- A decorative strip that looks like white icing running down the top of a kiosk's front door, beside the hinge.
- Datum: the hinge axis, seen from the front, and the door leaf's top edge.
- The leaf's front face lies 11.5 mm in front of the hinge axis. The leaf ends 11 mm right of the axis.
- A raised panel, 15 mm proud, ends 90 mm left of the axis.
- The fixed jamb starts 16 mm right of the axis. Similar icing on the jamb hangs 172 mm below the datum edge, and more runs 2 mm above that edge.
- The door swings outward by 90°, and the strip must not touch the jamb.
- No load. Indoors, wiped daily, close to customers' eyes.
- 300 a year.

The hinge side decides how wide this can be. I use 3 mm opal acrylic, so the strip's front lies 14.5 mm ahead of the hinge axis. I stop it 5 mm right of the axis. Its outer corner then swings on a radius of √(5² + 14.5²) = 15.3 mm and passes the jamb at 16 mm. On the other side it stops 2 mm short of the raised panel.

Opal acrylic is white right through, so a scratch or cut edge doesn't show as it would on painted sheet. Laser cutting leaves a smooth edge and needs no tool for the wavy outline.

The outline has a short drip of 92 mm, a gap that rises to 24 mm below the top, and a long drip of 160 mm next to the jamb, near the depth of the icing there. The drips' corners are rounded to 14 and 16 mm so that they look poured, except the square one beside the jamb. The flat back is glued to the leaf.

The part in OpenSCAD (millimetres):

```openscad
// Door trim, seen from the front. x = 0 is the kiosk's middle, 290 mm left of the hinge axis; y = 0 is the leaf's top edge, and z = 0 the glued back.

$fn = 96;

TRIM_T = 3;
BEZEL_X = -145;
BEZEL_W = 690;
PIVOT_X = 290;

function xy(c) = [c[0], c[1]];
function unit(v) = v / norm(v);

// The points of an arc of radius r that rounds corner p, between its neighbours a and b.
function rounded(a, p, b, r) =
    let (
        u = unit(a - p),
        v = unit(b - p),
        half = acos(u * v) / 2,
        centre = p + unit(u + v) * r / sin(half),
        start = p + u * r / tan(half) - centre,
        from = atan2(start[1], start[0]),
        sweep = sign(cross(v, u)) * (180 - 2 * half),
        steps = ceil($fn * abs(sweep) / 360)
    )
    [for (i = [0 : steps]) centre + r * [cos(from + sweep * i / steps), sin(from + sweep * i / steps)]];

// A polygon; a third number rounds that corner.
module outline(corners) {
    n = len(corners);
    polygon([
        for (i = [0 : n - 1])
            let (c = corners[i])
            each len(c) == 3
                ? rounded(xy(corners[(i + n - 1) % n]), xy(c), xy(corners[(i + 1) % n]), c[2])
                : [c]
    ]);
}

x0 = BEZEL_X + BEZEL_W / 2 + 2;
x1 = PIVOT_X + 5;

linear_extrude(TRIM_T)
    outline([
        [x0, 0],
        [x0, -92, 14],
        [x0 + 34, -92, 16],
        [x0 + 38, -24, 14],
        [x0 + 72, -24, 14],
        [x0 + 76, -160, 14],
        [x1, -160],
        [x1, 0]
    ]);
```
